- Sits between a small loudspeaker and a sound duct in a toy. Sound from the cone's front must enter the duct only, or it cancels against the sound from the back.
- Datum: speaker's axis, at the face of its gasket once squeezed by 0.2; z toward the duct; mm.
- Speaker: 28 across, with a foam gasket 2 wide round the rim. The cone needs free room to move.
- Duct: its mouth lies at z 2.2 and covers only part of the speaker. The bore is a 24.4 circle cut off straight at x -0.8; the wall is 1.2 thick on the straight side.
- Two bosses with their faces at z 2.2, at (1.5, ±19), take 2.6 screws that come from the speaker's side, through the ears of a holder that carries the speaker. The holder's face lies at z 0.
- Indoor use; 60,000 a year.

The duct covers about half the cone, while the gasket runs all round. This piece joins the two, so it is a 28 mm disc, 2.2 mm thick, that fills the height between them.

On the speaker's side I sink a 24.4 mm recess, 1 mm deep. It gives the cone room and leaves a ring 1.8 mm wide, which presses on nearly the whole gasket. Beyond the recess, only the part right of x -0.8 is open, matching the duct's bore. The rest stays shut by a 1.2 mm roof, and the duct's straight wall stands on its edge.

Two ears, 6.4 mm wide, carry 2.9 mm clearance holes, so the same screws that hold the speaker pull the baffle against the duct.

ABS is stiff enough for a plate this small. With every face square to z or along it, the mould is two plain halves that meet at the recess's roof.

CAD program (FreeCAD, mm):

```python
"""Speaker baffle. Lies on the gasket all round, and opens only into the duct: the cone's front is shut off from its back."""

import math
import FreeCAD as App
import Part
from FreeCAD import Vector

CLEAR = 2.9
BOSS = 5.4
SPEAKER_D = 28  # outside diameter
RIB_T = 1.2
SPEAKER_AT = (28.5, 0)
SPEAKER_OPEN = 24.4
SPEAKER_SCREWS = [(30, -19), (30, 19)]
BAFFLE_T, CONE_ROOM, DUCT_X = 2.2, 1, 26.5  # baffle over the cone, and the outside of the duct's flat wall; like SPEAKER_AT and SPEAKER_SCREWS, it counts from the toy's middle

SPEAKER_EARS = [(x - SPEAKER_AT[0], y) for x, y in SPEAKER_SCREWS]


def speaker_plate(z, d):
    """A round with an ear for each screw."""
    x, y = SPEAKER_EARS[1]
    r = d / 2
    ear = BOSS / 2 + 0.5
    left, right = x - ear, x + ear
    y_left = math.sqrt(r**2 - left**2)
    y_right = math.sqrt(r**2 - right**2)
    outline = Part.Wire([
        Part.Arc(Vector(left, y_left, 0), Vector(-r, 0, 0), Vector(left, -y_left, 0)).toShape(),
        Part.LineSegment(Vector(left, -y_left, 0), Vector(left, -y, 0)).toShape(),
        Part.Arc(Vector(left, -y, 0), Vector(x, -y - ear, 0), Vector(right, -y, 0)).toShape(),
        Part.LineSegment(Vector(right, -y, 0), Vector(right, -y_right, 0)).toShape(),
        Part.Arc(Vector(right, -y_right, 0), Vector(r, 0, 0), Vector(right, y_right, 0)).toShape(),
        Part.LineSegment(Vector(right, y_right, 0), Vector(right, y, 0)).toShape(),
        Part.Arc(Vector(right, y, 0), Vector(x, y + ear, 0), Vector(left, y, 0)).toShape(),
        Part.LineSegment(Vector(left, y, 0), Vector(left, y_left, 0)).toShape(),
    ])
    plate = Part.Face(outline).extrude(Vector(0, 0, z))
    holes = [Part.makeCylinder(CLEAR / 2, z, Vector(ex, ey, 0)) for ex, ey in SPEAKER_EARS]
    return plate.cut(holes)


baffle = speaker_plate(BAFFLE_T, SPEAKER_D)

# room for the cone, open to the front only beyond the duct's wall
opening = Part.makeCylinder(SPEAKER_OPEN / 2, BAFFLE_T)
cover = Part.makeBox(
    SPEAKER_D, SPEAKER_D, BAFFLE_T,
    Vector(DUCT_X + RIB_T - SPEAKER_AT[0] - SPEAKER_D, -SPEAKER_D / 2, CONE_ROOM),
)
baffle = baffle.cut(opening.cut(cover))

result = baffle.removeSplitter()
Part.show(result)
```
